Boiling oil throws droplets up a vapour chimney. One piece must stop those that fly straight up the middle, let the vapour past, and anchor the rod that clamps the column above.

- Chimney: aluminium tube, 77 mm bore. The piece sits 55 mm above its foot.
- Eight windows of 14 mm, evenly spaced and centred at 43 mm, feed vapour into the tube just below. The way past must be wider than all of them together.
- The passage to protect is a central hole of 48 mm, far above.
- The rod is 8 mm aluminium on the tube's axis and pulls upward with 200 N.
- About 250 °C, in silicone oil.
- Fixed permanently to tube and rod.
- 200 a year.

Stopping droplets calls for a closed centre, and passing vapour calls for an open rim. The piece is a 48 mm disc, the size of the passage above it, on four arms 8 mm wide that reach the tube. About 2,380 mm² stays open round the disc. The eight windows total 1,230 mm², so the baffle does not throttle them.

It is laser cut from 4 mm 5052 sheet, which welds to the aluminium tube and rod and grows with them. The arms end on a 76.6 mm circle, 0.2 mm short of the tube all round, so it slides in for welding. They are set to point between the windows. The centre hole is 8.2 mm for the rod.

Each arm carries 50 N at 14.3 mm from the disc's edge: 715 N·mm / 21.3 mm³ = 34 MPa, kept low because the alloy softens when hot.

The model, in CadQuery:

```python
"""Splash baffle. Throws droplets back and anchors the tie rod in the outer tube."""

import cadquery as cq

PLAY = 0.2
WALL = 1.5
ROD_D = 8
TOP = (32, 577, ROD_D, 1.3, 25, 7, 7, 19.4)
MIDDLE = (55, 460, TOP[0], 1.8, 25, 16, 7, 42)
LOWER = (80, 334, MIDDLE[0], 2.5, 13, 22, 8, 66)
SPLASH_D = 48
SPLASH_T = 4
SPLASH_ARM = 8
WINDOWS = 8

arm = cq.Workplane("XY").rect(LOWER[0], SPLASH_ARM).extrude(SPLASH_T)
arms = arm.union(arm.rotate((0, 0, 0), (0, 0, 1), 90)).rotate(
    (0, 0, 0), (0, 0, 1), 180 / WINDOWS
)
bore = cq.Workplane("XY").circle(LOWER[0] / 2 - WALL - PLAY).extrude(SPLASH_T)
disc = cq.Workplane("XY").circle(SPLASH_D / 2).extrude(SPLASH_T)

result = (
    arms.intersect(bore)
    .union(disc)
    .faces(">Z")
    .workplane(origin=(0, 0, SPLASH_T))
    .hole(ROD_D + PLAY)
)
```
